Pressed onto a ten-tooth steel pinion (module 0.4, shift +0.4, its lowest 2.3 mm turned down to 4.4 mm), this wheel takes the drive from a twelve-tooth pinion of module 0.3, 20°, shift +0.4, at 9 mm centres and 4:1, with 15 N at the teeth and 0.11 N m at stall, at up to 1,390 rpm in grease. Measured from its own pinion's lower end, the driving teeth lie between −4.95 and −2.75 mm, while a fixed hood 8.1 mm across fills the axis up to −0.3. Other gears turn round the driving pinion's axis: a large wheel just below −4.95, a 6.4 mm pinion from −2.45 up and another large wheel from 3.15 up. The shop broaches holes but cannot cut a pinion close against a wheel; 50,000 a year.

The driving teeth lie lower than the pinion this wheel sits on, and a fixed hood stands between. So the wheel is a hat: teeth on the brim, and a crown that reaches up over the hood to the pinion.

The brim has 48 teeth, 1.4 mm thick, and stands 0.55 mm from the wheel below and from the pinion end above. The crown is 10.6 mm outside, which clears the neighbouring pinion by 0.5 mm, and 8.6 mm inside, 0.25 mm off the hood. That leaves a 1 mm wall. Its 2.2 mm web is broached to the pinion's own teeth, 0.02 mm tight, so the torque passes through teeth and not by friction.

It is turned from 7075-T6 in two chuckings. The tooth roots lie 1.4 mm outside the crown, so the hob runs out freely. Hard anodising protects the flanks, and the teeth are cut 0.04 mm thin to leave room for it.

The model, in CadQuery:

```python
"""Second wheel, crown up. z = 0 is the brim's underside, 4.4 mm below the lower end of the wheel's own pinion."""

import math
import cadquery as cq

LEAD_IN = 0.3
MODULE = (0.3, 0.3, 0.4, 0.5)  # by stage
PINION_TEETH = (12, 12, 10, 10)
WHEEL_TEETH = (48, 48, 35, 33)
WHEEL_FACE = (1, 1.4, 2.6, 5)  # at stall the last two meshes bear 850 and 885 MPa at the pitch point; 7075-T6 first yields at about 900
PRESSURE_ANGLE, SHIFT = 20, 0.4  # pinions are shifted out, wheels in
PINION_BACKLASH, WHEEL_BACKLASH = 0.02, 0.04  # the wheels' leaves room for hard anodising
SPIGOT_D = {1: 3.9, 2: 4.4, 3: 5.5}  # each pinion's teeth are turned down to this and pressed into its wheel
WHEEL_PILOT = {1: 3.2, 2: 3.4, 3: 4.2}  # drilled ahead of the broach
PRESS = 0.02
HAT_H, HAT_D, HAT_BORE, HAT_WEB = 6.7, 10.6, 8.6, 2.2  # wheel 2 reaches down over the hood


def polar(r, degrees):
    return r * math.cos(math.radians(degrees)), r * math.sin(math.radians(degrees))


def tip_d(module, teeth, shift):
    return module * (teeth + 2 + 2 * shift)


def involute_teeth(module, teeth, shift, backlash, outside_d):
    """A spur gear's outline with a tooth on +x and round roots."""
    alpha = math.radians(PRESSURE_ANGLE)
    pitch_r, pitch = module * teeth / 2, 360 / teeth
    base_r, root_r, tip_r = pitch_r * math.cos(alpha), pitch_r - module * (1.25 - shift), outside_d / 2
    form_r = math.hypot(base_r, pitch_r * math.sin(alpha) - module * (1 - shift) / math.sin(alpha))
    thickness = module * (math.pi / 2 + 2 * shift * math.tan(alpha)) - backlash

    def flank(r, tooth, side):
        roll = math.acos(base_r / r)
        half = thickness / (2 * pitch_r) + math.tan(alpha) - alpha - math.tan(roll) + roll
        return polar(r, tooth * pitch + side * math.degrees(half))

    mid_r = (form_r + tip_r) / 2
    outline = cq.Workplane("XY").moveTo(*flank(form_r, 0, -1))
    for k in range(teeth):
        outline = (
            outline.threePointArc(flank(mid_r, k, -1), flank(tip_r, k, -1))
            .threePointArc(polar(tip_r, k * pitch), flank(tip_r, k, 1))
            .threePointArc(flank(mid_r, k, 1), flank(form_r, k, 1))
            .threePointArc(polar(root_r, (k + 0.5) * pitch), flank(form_r, k + 1, -1))
        )
    return outline.close()


def wheel_d(stage):
    return tip_d(MODULE[stage], WHEEL_TEETH[stage], -SHIFT)


def wheel_teeth(stage):
    return involute_teeth(MODULE[stage], WHEEL_TEETH[stage], -SHIFT, WHEEL_BACKLASH, wheel_d(stage))


def star_teeth(gear):
    """What a wheel's broach cuts: its own pinion's turned-down teeth, a little tight."""
    return involute_teeth(MODULE[gear], PINION_TEETH[gear], SHIFT, PINION_BACKLASH + PRESS, SPIGOT_D[gear] - 2 * PRESS)


def star_hole(gear, depth):
    pilot = cq.Workplane("XY").circle(WHEEL_PILOT[gear] / 2).extrude(depth)
    return star_teeth(gear).extrude(depth).union(pilot)


hat = cq.Workplane("XY").circle(HAT_D / 2).extrude(HAT_H).faces(">Z").edges().chamfer(LEAD_IN)
bore = cq.Workplane("XY").circle(HAT_BORE / 2).extrude(HAT_H - HAT_WEB)

wheel = (
    wheel_teeth(1)
    .extrude(WHEEL_FACE[1])
    .union(hat)
    .cut(bore)
    .cut(star_hole(2, HAT_H))
)

result = wheel
```
